The oil-filled gear room in the side of a robot's wrist needs a cover that lets a fitter see the oil, fill it and drain it with the cover in place. Taking the wrist's bending axis as datum, the housing's flat rim reaches 53 mm forwards in a round nose, 50 mm up and down, and 55 mm back, with the rear corners cut off by 26 mm; an O-ring lies in a recess of 87 mm diameter round the axis, nothing turns within 10 mm behind the rim, and the oil should stand about 20 mm above the axis. The wrist can be rolled until the cover faces down; expect spatter, knocks against workpieces and 1,500 wrists a year.

A flat lid is enough, because the housing already holds the O-ring. I take 9 mm plate of 6061-T6, laser cut to the rim's outline with corners rounded by 20 mm, then drilled and tapped.

The thickness comes from the threads and the heads. Eight M4 cap screws on a 47 mm radius, outside the O-ring, sit in counterbores 7 mm deep, so their heads lie 3 mm under the face and don't catch on work; 2 mm of plate stays under them. Under the sight glass's seat, 6 mm of plate gives four turns for its M16 × 1.5 thread.

The glass is centred 28 mm above the axis, so the foot of its thread lies at the wanted 20 mm: with the cover upright, oil must show there. Three M8 ports take sealing plugs. One lies 28 mm below the axis, for draining with the cover turned down; the others stand 30 mm behind and 33 mm in front of it, for filling and venting with the cover turned up. Glass and ports stay inside the O-ring.

The glass's rim and the plugs' heads are 3 mm high. On a 6 mm plate they would stand proud by all of that, where a workpiece can crack the glass and let the oil out. The other 3 mm of the plate therefore hold their seats, 23 mm wide for the glass and 14 mm for the plugs, which sink them flush with the face.

The cover is tumbled, then painted on the outside only, with every hole plugged; the inner face stays bare for the O-ring and the oil.

The model, in CadQuery:

```python
"""Wrist cover. The bending axis is the Y axis, with x forwards and z up; the housing's rim lies at y = -110, and the cover's outer face at y = -119."""

from math import cos, radians, sin, sqrt
import cadquery as cq

CLEARANCE = {4: 4.5}  # ISO 273
HEAD = {4: 7}  # ISO 4762
GLASS_THREAD = (16, 1.5)
SIDE = "XZ"


def polar(r, angle, at=(0, 0)):
    return at[0] + r * cos(radians(angle)), at[1] + r * sin(radians(angle))


WRIST_HIGH = 50
WRIST_NOSE = 53
WRIST_RIM = 110
SIDE_COVER_FACE = WRIST_RIM + 9
SIDE_COVER_SEAT = SIDE_COVER_FACE - 3  # sinks the sight glass's rim and the plugs' heads, which are 3 high
SIDE_COVER_BACK = -55
SIDE_COVER_TAIL = 26
SIDE_COVER_BOLTS = [polar(47, a) for a in (20, 62, 112, 138, 222, 248, 298, 340)]
BOLT_SIZE, BOLT_SINK = 4, 7
WRIST_GLASS, WRIST_PLUGS = [(2, 28)], [(-30, 0), (18, -28), (33, 0)]
PLUG_THREAD = 8


def wrist_outline(back, side0, side1, tail):
    """The wrist from the side: a round nose between flat top and bottom."""
    x, h = sqrt(WRIST_NOSE ** 2 - WRIST_HIGH ** 2), WRIST_HIGH
    return (
        cq.Workplane(SIDE)
        .workplane(offset=side0)
        .moveTo(x, -h)
        .threePointArc((WRIST_NOSE, 0), (x, h))
        .lineTo(back + tail, h)
        .lineTo(back, h - tail)
        .lineTo(back, tail - h)
        .lineTo(back + tail, -h)
        .close()
        .extrude(side1 - side0)
        .edges("|Y")
        .fillet(20)
    )


blank = wrist_outline(SIDE_COVER_BACK, WRIST_RIM, SIDE_COVER_FACE, SIDE_COVER_TAIL)
seat_depth = SIDE_COVER_FACE - SIDE_COVER_SEAT

result = (
    blank.copyWorkplane(cq.Workplane(SIDE, origin=(0, -SIDE_COVER_FACE, 0)))
    # screw holes
    .pushPoints(SIDE_COVER_BOLTS)
    .cboreHole(CLEARANCE[BOLT_SIZE], HEAD[BOLT_SIZE] + 1, BOLT_SINK)
    # sight glass seat and thread
    .pushPoints(WRIST_GLASS)
    .cboreHole(GLASS_THREAD[0], 23, seat_depth)
    # plug seats and threads
    .pushPoints(WRIST_PLUGS)
    .cboreHole(PLUG_THREAD, 14, seat_depth)
)
```
